Please design the panel that closes the nose of our tracked mower and feeds cooling air to the engine. It is welded between two side walls 562 mm apart.

The datum is the nose line, where the upright front face meets a ledge that runs back and up at 9°. x is measured from the middle, s up the ledge. Two lamps stand on the ledge, each on one M6 screw at x ±188, s 18. Two open 22 mm tubes stand square on it at x ±270, s 17; they are welded down and must not hold water. The hood starts at s 72, and its lowest edge is 62 mm above the ledge's plane. There is 120 mm of height below the nose line.

I need at least 150 cm² of air opening. Expect rain, and branches brushing past. 500 a year.

One sheet of 3 mm S235 with a single bend gives both the grille and the ledge, so no seam runs along the nose. It is laser cut, folded and welded in.

The face is 116 mm high. It has 19 slots each side, 7 mm wide at 14.4 mm pitch, which leaves 7.4 mm bars. They grow from 53 mm long near the middle to 88 mm at the walls. Together they open about 184 cm², above the 150 asked.

The ledge is 50 mm deep. That carries the tube feet, which end at s 28, and stops 22 mm short of the hood. The lamps get 6.6 mm holes. A 6 mm hole under each tube lets its water out. The edges are broken 0.3 mm, since people will grab the panel there.

The model, in FreeCAD:

```python
"""Front panel. The nose line lies at y = -400, z = 380; x = 0 is the middle, the front is toward -y and z is up."""

import math
import FreeCAD as App
import Part
from FreeCAD import Vector

SIDES = (1, -1)
PANEL = 3
EDGE_BREAK = 0.3  # on the cut edges of the panels that a hand meets
CLEAR = {3: 3.4, 4: 4.5, 5: 5.5, 6: 6.6, 8: 9, 10: 11}  # clearance holes
INNER = 281
FRONT_Y = -400
NOSE_Z = 380
RAKE = 9  # slope of the ledge
GRILLE_Z, LEDGE = 264, 50
GRILLE_SLOTS, GRILLE_FIRST, GRILLE_PITCH, GRILLE_W = 19, 13, 14.4, 7
GRILLE_INNER, GRILLE_OUTER = (293, 346), (280, 368)  # foot and head of the shortest and the longest slot
RAIL_D = 22
RAIL_FOOT = 17
RAIL_DRAIN = 6
RAIL_X = INNER - RAIL_D / 2
LAMP_X = 188
LAMP_SCREW_S = 18


def sin(degrees):
    return math.sin(math.radians(degrees))


def cos(degrees):
    return math.cos(math.radians(degrees))


def tan(degrees):
    return math.tan(math.radians(degrees))


def polar(radius, degrees, centre=(0, 0)):
    return (centre[0] + radius * cos(degrees), centre[1] + radius * sin(degrees))


def raked(s, h=0):
    """y and z of the place s up the slope from the nose and h above it."""
    return polar(h, RAKE + 90, polar(s, RAKE, (FRONT_Y, NOSE_Z)))


def folded_sheet():
    """The bent sheet, with an inside radius equal to its thickness."""
    inside, outside = PANEL, 2 * PANEL
    centre = (FRONT_Y + outside, NOSE_Z - outside * tan(45 - RAKE / 2))
    top = RAKE + 90
    middle = (180 + top) / 2

    def at(point):
        return Vector(-INNER, *point)

    front_foot = at((FRONT_Y, GRILLE_Z))
    back_foot = at((FRONT_Y + PANEL, GRILLE_Z))
    outer = [at(polar(outside, a, centre)) for a in (180, middle, top)]
    inner = [at(polar(inside, a, centre)) for a in (top, middle, 180)]
    ledge_top = at(raked(LEDGE))
    ledge_under = at(raked(LEDGE, -PANEL))
    curves = [
        Part.LineSegment(front_foot, outer[0]),
        Part.Arc(*outer),
        Part.LineSegment(outer[2], ledge_top),
        Part.LineSegment(ledge_top, ledge_under),
        Part.LineSegment(ledge_under, inner[0]),
        Part.Arc(*inner),
        Part.LineSegment(inner[2], back_foot),
        Part.LineSegment(back_foot, front_foot),
    ]
    section = Part.Face(Part.Wire([c.toShape() for c in curves]))
    return section.extrude(Vector(2 * INNER, 0, 0))


def grille_slot(x, foot, head):
    r = GRILLE_W / 2
    low, high = foot + r, head - r
    curves = [
        Part.LineSegment(Vector(x + r, FRONT_Y, low), Vector(x + r, FRONT_Y, high)),
        Part.Arc(Vector(x + r, FRONT_Y, high), Vector(x, FRONT_Y, head), Vector(x - r, FRONT_Y, high)),
        Part.LineSegment(Vector(x - r, FRONT_Y, high), Vector(x - r, FRONT_Y, low)),
        Part.Arc(Vector(x - r, FRONT_Y, low), Vector(x, FRONT_Y, foot), Vector(x + r, FRONT_Y, low)),
    ]
    return Part.Face(Part.Wire([c.toShape() for c in curves])).extrude(Vector(0, PANEL, 0))


def ledge_hole(x, s, diameter):
    """A drill through the ledge, square to its slope."""
    return Part.makeCylinder(diameter / 2, 2 * PANEL, Vector(x, *raked(s, -1.5 * PANEL)), Vector(0, -sin(RAKE), cos(RAKE)))


def front_panel_blank():
    cuts = []
    for k in range(GRILLE_SLOTS):
        foot, head = (a + (b - a) * k / (GRILLE_SLOTS - 1) for a, b in zip(GRILLE_INNER, GRILLE_OUTER))
        for side in SIDES:
            cuts.append(grille_slot(side * (GRILLE_FIRST + k * GRILLE_PITCH), foot, head))
    for side in SIDES:
        cuts.append(ledge_hole(side * LAMP_X, LAMP_SCREW_S, CLEAR[6]))
        cuts.append(ledge_hole(side * RAIL_X, RAIL_FOOT, RAIL_DRAIN))  # lets water out of the tubes
    return folded_sheet().cut(cuts)


def is_bend_line(edge):
    """The long edges where the bend runs into the flat sheet."""
    c = edge.CenterOfMass
    return edge.Length > 2 * INNER - 1 and c.z > GRILLE_Z + 1 and c.y < FRONT_Y + LEDGE / 2


blank = front_panel_blank()

rims = [
    edge for edge in blank.Edges
    if edge.Length > PANEL + 0.01  # not the edges across the thickness
    and len(edge.Vertexes) == 2  # not the screw and drain holes
    and not is_bend_line(edge)
]

result = blank.makeChamfer(EDGE_BREAK, rims)
Part.show(result)
```
